This part holds and cools a router spindle's stator with 3 litres of water a minute, tested at 6 bar. Measured from its front face, the stator core (96.1 mm across, shrunk in from the rear) lies at 46 to 146 mm. A front housing enters with a 93.98 mm spigot, 14 mm long, and six M5 screws on a 111 mm circle; a rear seat closes the end at 214 mm with a 96.48 mm spigot, 8 mm long, and four M5 screws on 108 mm at 0, 100, 180 and 260 degrees. The rear seat passes water through 5 mm holes at radius 54 mm, at 155 and 205 degrees, each sealed by a 6 x 1.5 O-ring. A sleeve of 121 mm bore is shrunk over the outside, with 115 x 2 O-rings; it runs on to 225.8 mm, 0.15 mm clear of the rear seat's flange, and ends 0.2 mm short of the rear cap. The part must be light and grip the stator at 100 °C; 2,000 a year.

Heat, weight and water point to 6061-T6, turned and anodised. The 96 mm bore grips the core by 0.1 mm; over 80 K it grows 96 × 11.5e-6 × 80 = 0.088 mm more than the steel, so at the drawn sizes a little grip is left. The 94 mm front bore leaves a shoulder for the core, and the 96.5 mm rear register lets the core drop through freely.

Six ring channels, 22 mm wide and 2 mm deep, are turned outside. Flats through the 4 mm ribs, top and bottom in turn, make the water go round each ring. One 5 mm drilling runs 178 mm to the first channel, the other 48 mm to the last. The long one keeps 2.5 mm of wall to the channels and 3 mm to the stator bore, so it must be gun-drilled straight.

O-ring grooves lie outside the channels at both ends. Each port pocket has a shallow groove leading outward, so a weep runs away from the winding. A 2 mm collar at the front stops the sleeve.

The model, in build123d:

```python
"""Water jacket. z = 0 is its front face, at the spindle's nose end; +X is the spindle's top, at 0 degrees. The stator drops freely through the rear register. With the nose down it stands on the shoulder in the bore."""

from build123d import *

BODY_D, BODY_L = 125, 298
EDGE, LEAD_IN = 0.5, 1  # chamfers
RELIEF_W, RELIEF_DEEP = 2.5, 0.3  # run-out for the turning tool
SLEEVE_SHRINK = 0.03
SEAM = 0.2  # the smallest chamfers and gaps
TAP_DRILL = {3: 2.5, 4: 3.3, 5: 4.2, 6: 5}
SCREW = 5
CAP_L = 21
FLANGE_L = 17
FLANGE_SCREWS = 6
FLANGE_CIRCLE = 111
SPIGOT_D = 94
JACKET_AT = CAP_L + FLANGE_L
CORE_AT = 84
STATOR_D = 96
REAR_CAP_L = 34
PORT_R, PORT_ANGLES = 54, (155, 205)  # inlet, outlet
REAR_CIRCLE = 108
SEAT_ANGLES = (0, 100, 180, 260)
REAR_CAP_AT = BODY_L - REAR_CAP_L
SEAT_FLANGE_L = 12
SEAT_SPIGOT_D = 96.5
SEAT_SPIGOT_L = 8
SLEEVE_BORE = 121
JACKET_D, JACKET_L = SLEEVE_BORE + SLEEVE_SHRINK, REAR_CAP_AT - SEAT_FLANGE_L - JACKET_AT
COLLAR_D, COLLAR_L = 123.2, 2  # stops the hot sleeve
CHANNELS, CHANNEL_W, CHANNEL_D, RIB_W, FIRST_CHANNEL = 6, 22, 117, 4, 30
CHANNEL_Z = [FIRST_CHANNEL + k * (CHANNEL_W + RIB_W) for k in range(CHANNELS)]
GATE_R, WATERWAY, WATERWAY_R, FEED_D = CHANNEL_D / 2 + 0.2, 5, 53.5, 4.8
GATES = [(z - RIB_W / 2, (-1) ** k) for k, z in enumerate(CHANNEL_Z[1:])]  # through the ribs, top and bottom in turn
FEED_Z = (CHANNEL_Z[0] + CHANNEL_W / 2, CHANNEL_Z[-1] + CHANNEL_W / 2)
SEAL_D = 118
SEAL_W = 3
SEAL_Z = (22, 187)
PORT_SEAL_D, PORT_SEAL_CORD, PORT_SEAL_DEEP = 6, 1.5, 1.15
PORT_POCKET_D = PORT_SEAL_D + 2 * PORT_SEAL_CORD
WEEP_W, WEEP_DEEP = 2, 0.3
JACKET_THREAD_L, JACKET_HOLE_DEEP = 15, 18
UP = (Align.CENTER, Align.CENTER, Align.MIN)
FLIP = Rot(180, 0, 0)


def half_section(*corners):
    """The sketch of a turned piece. A corner is (diameter, z) or (diameter, z, chamfer)."""
    with BuildSketch(Plane.XZ) as sketch:
        Polygon(*[(d / 2, z) for d, z, *_ in corners], align=None)
        for d, z, size in (corner for corner in corners if len(corner) == 3):
            chamfer(sketch.vertices().sort_by_distance((d / 2, z))[0], size)
    return sketch.sketch


def groove(d_from, d_floor, d_to, z, width=RELIEF_W):
    """The corners of a groove from z on; a negative width runs toward the nose."""
    return [(d_from, z), (d_floor, z), (d_floor, z + width), (d_to, z + width)]


def around(radius, angles, z=0):
    return [Rot(0, 0, angle) * Pos(radius, 0, z) for angle in angles]


def tapped_hole(size, thread_l, depth):
    CounterBoreHole(TAP_DRILL[size] / 2, size / 2, thread_l, depth)


def seal_pocket():
    """A port O-ring's pocket. Its groove leads a weep away from the winding, out to the gap between the sleeve and the rear seat's flange."""
    Hole(PORT_POCKET_D / 2, PORT_SEAL_DEEP)
    Box(BODY_D / 2 - PORT_R, WEEP_W, WEEP_DEEP, align=(Align.MIN, Align.CENTER, Align.MAX), mode=Mode.SUBTRACT)


grooves = sorted([(z, SEAL_D, SEAL_W) for z in SEAL_Z] + [(z, CHANNEL_D, CHANNEL_W) for z in CHANNEL_Z])
register = JACKET_L - SEAT_SPIGOT_L
with BuildPart() as jacket:
    revolve(half_section((SPIGOT_D, 0, EDGE), (COLLAR_D, 0, SEAM), *groove(COLLAR_D, SLEEVE_BORE - 2 * RELIEF_DEEP, JACKET_D, COLLAR_L, SEAL_W),
                         *[corner for z, d, width in grooves for corner in groove(JACKET_D, d, JACKET_D, z, width)],
                         (JACKET_D, JACKET_L, EDGE), (SEAT_SPIGOT_D, JACKET_L, SEAM), (SEAT_SPIGOT_D, register - LEAD_IN), (STATOR_D, register - RELIEF_W),
                         *groove(STATOR_D, STATOR_D + 2 * RELIEF_DEEP, SPIGOT_D, CORE_AT - JACKET_AT + RELIEF_W, -RELIEF_W)), Axis.Z)
    with Locations(*[(side * (GATE_R + RIB_W), 0, z) for z, side in GATES]):
        Box(2 * RIB_W, JACKET_D, 2 * RIB_W, mode=Mode.SUBTRACT)
    for angle, z in zip(PORT_ANGLES, FEED_Z):  # waterways to the first and the last channel
        with Locations(*around(WATERWAY_R, [angle], JACKET_L)):
            Hole(WATERWAY / 2, JACKET_L - z + WATERWAY)
        with Locations(Rot(0, 0, angle) * Pos(WATERWAY_R, 0, z) * Rot(0, 90, 0)):
            Cylinder(FEED_D / 2, JACKET_D / 2 - WATERWAY_R, align=UP, mode=Mode.SUBTRACT)
    with Locations(*around(PORT_R, PORT_ANGLES, JACKET_L)):
        seal_pocket()
    with Locations(FLIP), PolarLocations(FLANGE_CIRCLE / 2, FLANGE_SCREWS):
        tapped_hole(SCREW, JACKET_THREAD_L, JACKET_HOLE_DEEP)
    with Locations(*around(REAR_CIRCLE / 2, SEAT_ANGLES, JACKET_L)):
        tapped_hole(SCREW, JACKET_THREAD_L, JACKET_HOLE_DEEP)

result = jacket.part
```
